- Keeps a seat latch's pawl in the middle of its bracket, one spacer on each side.
- The pawl is 20 mm thick and turns with a painted 12 mm steel shaft.
- The bracket's cheeks are 46 mm apart inside.
- A post's flat face lies 10 mm from the shaft's axis, and the spacer must not rub on it.
- Motion: about 12 degrees at each seat adjustment, with light side load from the user's hand.
- No lubrication; it should not squeak or wear through paint.
- 2,000 a year.

Between pawl and cheek there is (46 - 20) / 2 = 13 mm. The spacer is 12.5 mm long, so the pawl has 1 mm of side play in all and cannot bind when the bracket's bend is slightly tight.

The bore is 12.4 mm, which leaves room for the paint on the shaft. The outside is 18 mm: that clears the post's face by 1 mm and still leaves a 2.8 mm wall to bear on the pawl.

Acetal runs dry against painted steel and is quiet. A plain ring can be cut from stock acetal, so 2,000 a year need no mould.

The model, in FreeCAD:

```python
"""Pawl spacer."""

import FreeCAD as App
import Part
from FreeCAD import Vector

LATCH_D = 12
LATCH_BRACKET = (46, 42, 74)  # inside width, inside depth, height
PAWL_T = 20


def ring(outside, bore, length):
    return Part.makeCylinder(outside / 2, length).cut(Part.makeCylinder(bore / 2, length))


PAWL_SPACER = (18, LATCH_D + 0.4, (LATCH_BRACKET[0] - PAWL_T) / 2 - 0.5)

result = ring(*PAWL_SPACER)
Part.show(result)
```
